The rear cover of a robot's torso is 3 mm plastic and carries the emergency stop button. At its top it needs support from the steel rail in front of it, at two points, one 105 mm to each side of the middle. That makes 400 pieces a year.

Measured square to the rail from its rear face, the cover's inner face is 221 mm away. The rail is 4 mm thick and takes an M4 x 10 screw from the front; the cover takes an M4 x 12 from behind. Both faces are flat and parallel.

A firm push on the back is 100 N, shared by the two. A drive bracket's edge passes 7.5 mm from the line between the screws, 35 mm behind the rail. Indoors, dry.

A plain round rod with a thread in each end does this. I take 10 mm aluminium bar: it leaves 3 mm of wall round an M4 thread, and keeps 2.5 mm away from the drive bracket's edge.

Stiffness is no problem. With 50 N on each, a 10 mm rod 221 long buckles only at π² x 69,000 x 491 / 221² = 6,800 N.

The ends are faced to length, because the length sets where the cover sits. Each thread is 10 mm deep. The rear screw enters 9 mm after the cover's 3, so it clamps before it bottoms; the front one enters 6. A 0.5 mm chamfer at each end takes off the burr. The bar needs no finish indoors.

The part in build123d (millimetres):

```python
"""Back stay."""

from build123d import *

WALL = 3  # formed ABS covers
HUMP_Y = 276
RAIL_Y = 52
STAY_D = 10
ADD = Mode.ADD
CUT = Mode.SUBTRACT


def circle(d, at=(0, 0)):
    return Face(Wire.make_circle(d / 2, Plane((*at, 0))))


def prism(sketch, axis, a, b):
    """A sketch drawn out from a to b: along x it lies in (y, z), along y in (x, z), along z in (x, y)."""
    plane, way = {"x": (Plane.YZ, Vector(1, 0, 0)), "y": (Plane.XZ, Vector(0, 1, 0)), "z": (Plane.XY, Vector(0, 0, 1))}[axis]
    return Solid.extrude(Pos(way * a) * (plane * sketch), way * (b - a))


def bosses(d, axis, a, b, at=((0, 0),), mode=ADD):
    """Feature: a pattern of round bosses."""
    add([prism(circle(d, p), axis, a, b) for p in at], mode=mode)


def holes(d, axis, a, b, at=((0, 0),)):
    """Feature: a pattern of holes."""
    bosses(d, axis, a, b, at, CUT)


def make_post(d, length, thread):
    """A round spacer, tapped at both ends."""
    with BuildPart() as part:
        bosses(d, "z", 0, length)
        chamfer(part.edges().filter_by(GeomType.CIRCLE), 0.5)
        holes(thread, "z", 0, 2.5 * thread)
        holes(thread, "z", length - 2.5 * thread, length)
    return part.part


BACK_STAY = (STAY_D, HUMP_Y - WALL - RAIL_Y, 4)

result = make_post(*BACK_STAY)
```
